Please design the outer sleeve of a 12 V solenoid coil. It carries the magnetic flux past the winding, from the end plate to the flux ring, and keeps both in place while plastic is injected into the closed coil.

Lengths run along the axis from the face that seats on the valve:
- Flux ring: 0 to 4 mm, 40.55 mm outside, bevelled to 38.9 mm over the first 0.8 mm.
- End plate: a 40.55 mm spigot from 50 to 53 mm, then a 45 mm rim.
- Winding: 37.5 mm in diameter. The plastic must flow round it.
- Plug block: 24 mm wide, leaves through the top from 0 to 27 mm.
- Armature: 15.84 mm in diameter.
- Valve body: a flat face 23 mm below the axis.

The coil is clamped endwise with about 0.9 kN. It works outdoors and is hosed down. We need 3,000 a year.

The sleeve has to conduct flux, so it is mild steel. Drawn tube of 45 × 2.5 mm gives the outside and the bore; only ends and notch are machined. Zinc plating protects it from the hosing.

The 45 mm outside clears the valve body by 0.5 mm. The 40 mm bore leaves 1.25 mm round the winding for the plastic.

The 24 × 27 mm notch lets the plug block out. Beside it 270 mm² of steel remains (334 less 64), more than the armature's 197 mm², so the sleeve doesn't throttle the flux. The clamping force puts about 4 MPa on the inner end (900 N / 233 mm²).

Both ends are bored to 40.5 mm, a 0.05 mm press fit. At the end plate the press fit holds. At the flux ring the notch breaks the hoop, so there the rim is rolled 0.8 mm inwards over the ring's bevel, against the plastic's pressure.

CAD program (OpenSCAD, mm):

```openscad
// Coil case. Notched for the plug block; its rim is rolled over the flux ring.

$fn = 96;

COIL_D = 45;
COIL_L = 54;
BLOCK_W = 24;
BLOCK_L = 27;
CASE_BORE = 40;
CASE_SEAT = 40.5;
CASE_LIP = 0.8;
PLATE_T = 4;
PLATE_RIM = 1;
eps = 0.01;

// A solid of revolution about Z through (diameter, z) points.
module turned(profile) {
    rotate_extrude()
        polygon([for (p = profile) [p[0] / 2, p[1]]]);
}

CASE_WALL = [
    [COIL_D, COIL_L - PLATE_RIM],
    [CASE_SEAT, COIL_L - PLATE_RIM],
    [CASE_SEAT, COIL_L - PLATE_T],
    [CASE_BORE, COIL_L - PLATE_T],
    [CASE_BORE, PLATE_T],
    [CASE_SEAT, PLATE_T]
];
ROLLED_RIM = [
    [CASE_SEAT, CASE_LIP],
    [CASE_SEAT - 2 * CASE_LIP, 0],
    [COIL_D - 2 * CASE_LIP, 0],
    [COIL_D, CASE_LIP]
];

module case_notch() {
    translate([-BLOCK_W / 2, COIL_D / 4, -eps])
        cube([BLOCK_W, COIL_D / 2, BLOCK_L + eps]);
}

difference() {
    turned(concat(CASE_WALL, ROLLED_RIM));
    case_notch();
}
```
